- Closes the rear of a brushless motor and holds the rotor's rear bearing in line with the stator.
- Datum: open rim, plus toward the closed end.
- At 0 it butts against a tube of 34 mm outside diameter.
- Stator: 32.43 mm diameter, reaching in to 18.5; its end cap's posts reach 24.2.
- Bearing: 625, 5 × 16 × 5, at 25.2–30.2. The outer ring is fixed here. The inner ring, 8.5 mm outside, turns and must touch nothing.
- Load: 20 N rearward from a bearing spring, plus the rotor's weight at 5,625 rpm.
- The bay ends at 45. It is dry but can be humid.
- Needed: 40,000 a year.

Bearing and stator must share one axis. Drawing the wall and the bearing boss from one piece of sheet gives that without a separate end plate. DC01 at 0.8 mm draws well, and zinc protects it.

The 32.4 mm bore is 0.03 mm tight on the stator, which centres the cup. Retaining compound fills the seat where the drawn bore runs large. A chamfer inside the rim leads the stator in.

The boss is 16.03 mm inside, so the bearing slips in and is bonded. Pressing it into thin sheet could squeeze its outer ring. The ring rests on the boss's floor, which takes the spring's 20 N. A dimple 10 mm across and 0.3 mm deep keeps the turning inner ring off that floor.

After drawing, the boss's inside corner is struck down to a 0.2 mm radius. Its limit is 0.3 mm, the most that a 625 allows. With a 0.4 mm radius the ring could ride on the corner, about 0.05 mm short of the floor, and sit askew.

The inside corner has a 1.6 mm radius for drawing. The whole cup is 31.3 mm long, well within the bay.

The model, in build123d:

```python
"""Rear cup."""

from build123d import *

SLIP = 0.03
BEARING_625 = dict(bore=5, outside=16, width=5, inner=8.5, ball=2.8)
CAN_D = 34
CAN_T = 0.8
CAN_BORE = CAN_D - 2 * CAN_T
CUP_L = 26
CUP_R, CUP_BOSS_L, CUP_BOSS_R = 1.6, 5, 0.4
BEARING_SEAT_R = 0.2  # struck after drawing; a 625 allows 0.3 at most
DIMPLE_D, DIMPLE_H = 10, 0.3  # the boss's floor clears the turning inner ring
SEAM_EDGE = 0.2  # the two rims' chamfers make a vee at the seam
MOUTH_EASE, MOUTH_L = 0.2, 0.6  # both rims lead the stack in


def half_section(*corners):
    """A section to revolve about z, from corners (radius, z) or (radius, z, fillet)."""
    with BuildSketch(Plane.XZ) as section:
        with BuildLine():
            Polyline(*[corner[:2] for corner in corners], close=True)
        make_face()
        for r, z, radius in (corner for corner in corners if len(corner) == 3):
            fillet(section.vertices().sort_by_distance((r, z))[0], radius)
    return section.sketch


def rim_relief(z, way):
    """What is turned off a rim at z: a lead-in inside, and half of the seam's vee outside."""
    bore, r = CAN_BORE / 2, CAN_D / 2
    return (half_section((bore + MOUTH_EASE, z), (bore - MOUTH_EASE, z), (bore - MOUTH_EASE, z + 2 * MOUTH_L * way))
            + half_section((r - SEAM_EDGE, z), (r + SEAM_EDGE, z), (r + SEAM_EDGE, z + 2 * SEAM_EDGE * way)))


def cup_line(out):
    """The rear cup's inside (out = 0) or outside (out = CAN_T), from its rim to its axis."""
    wall, boss = CAN_BORE / 2 + out, (BEARING_625["outside"] + SLIP) / 2 + out
    end = CUP_L - CAN_T + out
    floor = end + CUP_BOSS_L
    return [(wall, 0), (wall, end, CUP_R + out), (boss, end, CUP_BOSS_R + CAN_T - out), (boss, floor, BEARING_SEAT_R + out),
            (DIMPLE_D / 2 + 1, floor, 1 + CAN_T - out), (DIMPLE_D / 2, floor + DIMPLE_H, 1 + out), (0, floor + DIMPLE_H)]


with BuildPart() as cup:
    revolve(half_section(*cup_line(CAN_T), *reversed(cup_line(0))), Axis.Z)
    revolve(rim_relief(0, 1), Axis.Z, mode=Mode.SUBTRACT)

result = cup.part
```
